The plate carries lamps, a release button and a small circuit board in the front of a splashed gripper housing, bonded on a 0.5 mm gasket in a recess of 32 × 53.4 mm with 3.7 mm corners, its face 2.5 mm above the recess floor. From its centre, lamp stems of 2.9 mm enter at (0, 21), (−7.5, −5), (0, −5), (7.5, −5) and (0, −15), and self-clinching standoffs for 4.2 mm holes hold the board at (±8, ±16). The button at (0, 8.3) has a flange 12.4 mm wide and 0.5 mm thick that starts flush with the face; it must move in by 1.0 mm and then stop firmly, to protect the switch behind it. The yearly need is 300.

A flat part with many holes at this volume suits laser cutting, with no press tool. The gasket leaves 2 mm for the plate. Aluminium 5052-H32 is soft enough for self-clinching standoffs, whose holes are reamed to 4.2 mm after cutting because they rely on a close fit.

The outline is 31.6 × 53 mm with 3.5 mm corners, which leaves 0.2 mm all round in the recess. The lamp holes are 3 mm.

The button's stop is the one feature that the laser can't make. A 13 mm pocket is milled 1.5 mm deep: 0.5 mm for the flange and 1.0 mm for its travel. Under it a 10 mm hole remains, with a shoulder 0.5 mm thick. The 12.4 mm flange lands on this shoulder, so a hard push goes into the plate and not into the switch.

The part in FreeCAD (millimetres):

```python
"""Panel plate."""

import FreeCAD as App
import Part
from FreeCAD import Vector

GASKET = 0.5  # nitrile sheet under the panel
STANDOFF_D = 4.2
PANEL_W = 31.6
PANEL_H = 53
PANEL_R = 3.5
PANEL_T = 2
LAMPS = [(0, 21), (-7.5, -5), (0, -5), (7.5, -5), (0, -15)]
STEM_D = 3
KEY_AT = (0, 8.3)
KEY_HOLE_D = 13
KEY_FLANGE_T = 0.5
PANEL_STANDOFF_L, SWITCH_H, SWITCH_TRAVEL = 5, 1.9, 0.25
KEY_STOP_D, KEY_OVERTRAVEL = 10, 0.15  # a shoulder in the plate stops the key; the gasket takes up the overtravel
KEY_TRAVEL = PANEL_STANDOFF_L - PANEL_T - GASKET - SWITCH_H + SWITCH_TRAVEL + KEY_OVERTRAVEL
PANEL_HOLES = [(x, y) for x in (-8, 8) for y in (-16, 16)]

plate = Part.makeBox(PANEL_W, PANEL_H, PANEL_T, Vector(-PANEL_W / 2, -PANEL_H / 2, 0))
corners = [e for e in plate.Edges if abs(e.CenterOfMass.z - PANEL_T / 2) < 1e-6]
plate = plate.makeFillet(PANEL_R, corners)

holes = []
for places, d in ((LAMPS, STEM_D), (PANEL_HOLES, STANDOFF_D), ([KEY_AT], KEY_STOP_D)):
    for x, y in places:
        holes.append(Part.makeCylinder(d / 2, PANEL_T + 2, Vector(x, y, -1)))
plate = plate.cut(holes)

key_depth = KEY_FLANGE_T + KEY_TRAVEL
plate = plate.cut(Part.makeCylinder(KEY_HOLE_D / 2, key_depth + 1, Vector(*KEY_AT, PANEL_T - key_depth)))

result = plate
Part.show(result)
```
